A robot's rubber belt runs round a drive wheel, an idler and four road wheels. Two of these parts per belt, 74 mm apart, carry all the axles.

Datum: drive axle. Positions are (forward, up) in mm.

- Drive bearing housing: 34 mm spigot, 2.5 mm long, four M4 screws on a 47 mm circle.
- Idler axle, M8 screw: (530, 0), moving 7.5 forward and 24 back.
- Road wheel pins, M6: forward 77.5, 202.5, 327.5, 452.5; up −59.5.
- Hull bolts, M8: (135, −58), (395, −58).
- Tensioner block, M6: (437, 0). A 13 mm spanner must reach its screw and nut, forward 404 to 427.
- Sensor brackets, M4 studs: forward 378, 392, 438, 452; up 31.
- Cable grommet for a 20 mm hole: (350, 0).
- Wheels: 97 mm at both ends, 60 mm below. Gap to a new belt: 10 mm at most, for fingers.
- 400 N per axle end. Wet grit.
- 1,200 a year.

All these interfaces lie in one plane, so the part is a flat plate. Laser-cut 3 mm 5052 needs no tooling and resists water; powder coat protects it from grit. Its edges are broken first, so that the coat holds on them.

The outline is the belt's own loop, set in by 8 mm: radii of 40.5 mm at the ends and 22 mm at the road wheels, 611 × 122 mm in all. That keeps fingers out of the gap along a new belt. With the idler fully forward the gap at that end grows to 15.5 mm, which I accept as the price of a fixed plate.

The idler's slot is 8.4 mm wide, with 31.5 mm between its end centres. A 26 × 54 mm window lets the spanner swing.

At the tensioner's M6 screw 400 N bears on 6 × 3 mm, or 22 MPa, which is low for this sheet.

Every plate gets every hole, though only the outer ones carry sensors. One drawing then serves all four places.

CAD program (build123d, mm):

```python
"""Track plate. x points rearward, and y up from the ground; the drive axle lies at (275, 98)."""

from math import acos, atan2, cos, degrees, dist, radians, sin
from build123d import *

LR = (1, -1)
CLEAR = {3: 3.4, 4: 4.5, 5: 5.5, 6: 6.6, 8: 9, 12: 12.5}
FLOOR = 50
TRACK_T = 5
RIB_H = 3.5
AXLE_Z, SPROCKET_Y, IDLER_Y, DRUM_D = 98, 275, -255, 97
ROAD_D = 60
ROAD_Y = [10 + k * 125 for k in (-1.5, -0.5, 0.5, 1.5)]
ROAD_Z = RIB_H + TRACK_T + ROAD_D / 2
PLATE_T, NIP_GAP = 3, 8  # the plates fill the belt's loop but for a gap that lets no finger in
TAKE_UP, LET_OFF = 7.5, 24  # the idler moves so far to tension the belt, and to free it: 44 of slack, where the lugs need 38 to pass the wheels
CROSS = 20
CROSS_Y = (-120, 140)
CROSS_Z = FLOOR - CROSS / 2
CUP_PCD = 47
CUP_SPIGOT = 34
BLOCK_Y = -162
JACK_WINDOW, JACK_WINDOW_Y = (26, 54, 4), -139  # for a 13 mm spanner on the jack screw and its nut
GROMMET_Y = -75
GROMMET_HOLE = 20
SIDE_SENSOR_Y = (-170, -110)
SIDE_STUD_Z = 129
SIDE_STUD_HALF = 7
CUT = Mode.SUBTRACT


def polar(r, angle, centre=(0, 0)):
    return centre[0] + r * cos(radians(angle)), centre[1] + r * sin(radians(angle))


def bolt_circle(pcd, count, start=0):
    return [polar(pcd / 2, start + k * 360 / count) for k in range(count)]


def loop(wheels, grow=0):
    """The taut line round wheels (a, b, radius), listed anticlockwise, as arcs and lines in turn."""
    wheels = [(a, b, r + grow) for a, b, r in wheels]
    pairs = list(zip(wheels, wheels[1:] + wheels[:1]))
    leaves = [degrees(atan2(q[1] - p[1], q[0] - p[0]) - acos((p[2] - q[2]) / dist(p[:2], q[:2]))) for p, q in pairs]
    edges = []
    for k, (p, q) in enumerate(pairs):
        start, sweep_angle = leaves[k - 1], (leaves[k] - leaves[k - 1]) % 360
        edges.append(Edge.make_three_point_arc(*(polar(p[2], start + f * sweep_angle, p) for f in (0, 0.5, 1))))
        edges.append(Edge.make_line(polar(p[2], leaves[k], p), polar(q[2], leaves[k], q)))
    return edges


TRACK_WHEELS = [(SPROCKET_Y, AXLE_Z, DRUM_D / 2), (IDLER_Y, AXLE_Z, DRUM_D / 2), (ROAD_Y[0], ROAD_Z, ROAD_D / 2), (ROAD_Y[-1], ROAD_Z, ROAD_D / 2)]
SIDE_STUDS = [(y + k * SIDE_STUD_HALF, SIDE_STUD_Z) for y in SIDE_SENSOR_Y for k in LR]

with BuildPart() as plate:
    with BuildSketch():
        add(Face(Wire(loop(TRACK_WHEELS, -NIP_GAP))))
        with Locations((SPROCKET_Y, AXLE_Z)):
            Circle(CUP_SPIGOT / 2 + 0.1, mode=CUT)
            with Locations(bolt_circle(CUP_PCD, 4, 45)):
                Circle(CLEAR[4] / 2, mode=CUT)
        with Locations((IDLER_Y + (LET_OFF - TAKE_UP) / 2, AXLE_Z)):
            SlotCenterToCenter(TAKE_UP + LET_OFF, 8.4, mode=CUT)
        with Locations([(y, ROAD_Z) for y in ROAD_Y] + [(BLOCK_Y, AXLE_Z)]):
            Circle(CLEAR[6] / 2, mode=CUT)
        with Locations([(y, CROSS_Z) for y in CROSS_Y]):
            Circle(CLEAR[8] / 2, mode=CUT)
        with Locations(SIDE_STUDS):
            Circle(4 / 2, mode=CUT)
        with Locations((JACK_WINDOW_Y, AXLE_Z)):
            RectangleRounded(*JACK_WINDOW, mode=CUT)
        with Locations((GROMMET_Y, AXLE_Z)):
            Circle(GROMMET_HOLE / 2, mode=CUT)
    extrude(amount=PLATE_T)

result = plate.part
```
